This plate closes the top of a survey drone's box frame and carries its avionics. 50 a year. Datum: the frame's centre, x forward.

- Four arm roots, 28 mm wide, lie under it on the diagonals, 92 to 132 mm out. Each has M3 threads 95.5 and 128.5 mm out, 10 mm either side of its axis.
- A hard landing puts about 3.9 kN from each root into the plate's plane.
- Side channels have M3 threads 94 mm out, at 0 and ±59 mm along each side.
- Four M3 dampers stand at x ±21, y ±24.
- A canopy post stands over each root, 114 mm out and 7 mm anticlockwise of its axis. Arms slide out underneath, so nothing may hang below there.
- Units up to 30 mm deep and 52 mm wide sit 75 mm out on each side.
- Leads rise 48 to 53 mm out, within 19 mm of each side's middle.
- It is lowered through an opening 236 x 210 mm, with 34 mm wide corner notches reaching 133 mm out.

The load lies in the plane, so a flat sheet does the job: 6061-T6, 1.2 mm, laser cut and anodised. Each root's four screws take about 3,900 / 4 = 975 N, which bears on the holes with 975 / (3 x 1.2) = 271 MPa. That is high but under the alloy's bearing yield of roughly 390.

The sides run 99 mm out, and the corners reach 132 mm to cover the roots, just inside the notches. Four windows of 22 x 50 mm let the leads up and leave solid strips outside them for the units. Eight smaller windows and a 50 mm eye take out weight between the screw rows.

The canopy posts' holes are 3.0 mm, for studs pressed in flush with the underside, so that an arm can pass. All other screw holes are 3.4 mm.

The part in CadQuery (millimetres):

```python
"""Upper plate."""

from math import cos, radians, sin
import cadquery as cq

ARM_ANGLES = (315, 135, 45, 225)  # rotors 1 to 4: front right, rear left, front left, rear right
QUARTERS = (0, 90, 180, 270)
M3 = 3
M3_CLEAR = 3.4
ROOT_START = 92
ROOT_END = 132
RING_T = 7
ROOT_SIDE = 10
RINGS = (ROOT_START + RING_T / 2, ROOT_END - RING_T / 2)
ROOT_SCREWS = [(station, side) for station in RINGS for side in (-ROOT_SIDE, ROOT_SIDE)]
WELL_STATION = 114
WELL_SIDE = 7
UPPER_T = 1.2
WAY = (22, 50)
WAY_UPPER = 46
UPPER_EDGE, UPPER_EYE = [(104, -83), (99, -72), (99, 72), (104, 83)], 50
UPPER_WINDOWS = [(WAY_UPPER, 0, *WAY), (66, 39, 28, 18), (66, -39, 28, 18)]
WEB_SCREW_X = 94
WEB_SCREW_Y = (-59, 0, 59)
WINDOW_CORNER = 4
FC_DAMPER = (42, 48)


def turned(points, angles):
    """The points, repeated at each angle about z."""
    return [(x * cos(radians(a)) - y * sin(radians(a)), x * sin(radians(a)) + y * cos(radians(a))) for a in angles for x, y in points]


def corners(dx, dy, x=0):
    return [(x + i * dx / 2, j * dy / 2) for i in (-1, 1) for j in (-1, 1)]


WELLS = turned([(WELL_STATION, WELL_SIDE)], ARM_ANGLES)
WEB_SCREWS = turned([(WEB_SCREW_X, y) for y in WEB_SCREW_Y], QUARTERS)
FRAME_SCREWS = turned(ROOT_SCREWS, ARM_ANGLES)
FC_DAMPERS = corners(*FC_DAMPER)

plate = (
    cq.Workplane("XY")
    .polyline(turned(UPPER_EDGE, QUARTERS))
    .close()
    .extrude(UPPER_T)
    .edges("|Z")
    .fillet(WINDOW_CORNER)
)

for x, y, length, width in UPPER_WINDOWS:
    window = (
        cq.Workplane("XY")
        .center(x, y)
        .rect(length, width)
        .extrude(UPPER_T)
        .edges("|Z")
        .fillet(WINDOW_CORNER)
    )
    for a in QUARTERS:
        plate = plate.cut(window.rotate((0, 0, 0), (0, 0, 1), a))

plate = (
    plate.faces(">Z")
    .workplane(origin=(0, 0, 0))
    .hole(UPPER_EYE)
    .pushPoints(FRAME_SCREWS + WEB_SCREWS + FC_DAMPERS)
    .hole(M3_CLEAR)
    .pushPoints(WELLS)  # flush studs, so that an arm slides out under the plate
    .hole(M3)
)

result = plate
```
